This plate closes a robot's foot from below and carries its controller; 400 are needed a year. The foot stands flat on a machine stand, so nothing may stick out underneath. From the centre: the casting has a Ø311 recess, 3.5 mm deep, with eight M4 threads on Ø298, the first at 22.5°, and a foam seal between Ø280 and Ø290. The boards stand on M3 spacers at x = −85, −15 and 55, y = ±50. A braking resistor is held by two M4 screws at x = ±67, y = 90; an emergency stop puts 1.3 kJ into it within half a second, and there is no fan.

Heat decides the material. The resistor is bolted flat onto the plate, so the plate should soak up a stop and pass the heat on to the casting round its rim. In 5052 aluminium, Ø310 × 3 mm weighs about 0.6 kg and takes some 550 J per degree: one stop of 1.3 kJ warms it by little more than 2 °C on average.

At 3 mm it lies 0.5 mm inside the 3.5 mm recess, clear of the stand. All sixteen holes are countersunk from below, so no head stands out. An M4 countersink is 2.2 mm deep, which leaves 0.8 mm of straight hole under the head.

The outline is a plain disc with 0.5 mm of play all round. It is laser cut, holes included, and then only countersunk. The rim screws lie outside the seal and so need no sealing of their own. The eight screws of the boards and the resistor lie inside it, and their holes lead into the foot: with dry heads, metal on metal, they would leave eight ways in past the foam. So these eight are fitted with silicone sealant under their heads, of the neutral-curing kind, which doesn't corrode the boards and stands the resistor's heat. What squeezes out is wiped off flush.

The model, in OpenSCAD:

```openscad
// Floor plate.
// Closes the base, carries the boards and takes the braking resistor's heat to the casting.

$fn = 96;
eps = 0.01;

CLEAR = [[3, 3.4], [4, 4.5]];  // ISO 273 medium
CONE = 2.24;  // ISO 10642: the head is this many diameters across
FLOOR_R = 155;
FLOOR_T = 3;
FLOOR_CIRCLE = 149;
FLOOR_SCREWS = [for (k = [0:7]) 45 * k + 22.5];
CARD_X = -15;
CARD_HOLES = [for (u = [-70, 0, 70], v = [-50, 50]) [u, v]];
RESISTOR_AT = [0, 90];
RESISTOR_HOLES = [-67, 67];

// A countersunk hole for an M(d) screw, with its head at z = 0 and its shank toward +z.
module countersunk(d, depth) {
    r = lookup(d, CLEAR) / 2;
    cone = CONE * d / 2;
    rotate_extrude()
        polygon([
            [0, -1], [cone + 1, -1], [r, cone - r],
            [r, depth + eps], [0, depth + eps]
        ]);
}

module floor_plate() {
    difference() {
        cylinder(r = FLOOR_R, h = FLOOR_T, $fn = 360);

        for (a = FLOOR_SCREWS)
            rotate([0, 0, a])
                translate([FLOOR_CIRCLE, 0, 0])
                    countersunk(4, FLOOR_T);

        // The screws of resistor and boards lie inside the foam seal, and are fitted with silicone sealant under their heads.
        for (x = RESISTOR_HOLES)
            translate([RESISTOR_AT[0] + x, RESISTOR_AT[1], 0])
                countersunk(4, FLOOR_T);

        for (p = CARD_HOLES)
            translate([CARD_X + p[0], p[1], 0])
                countersunk(3, FLOOR_T);
    }
}

floor_plate();
```
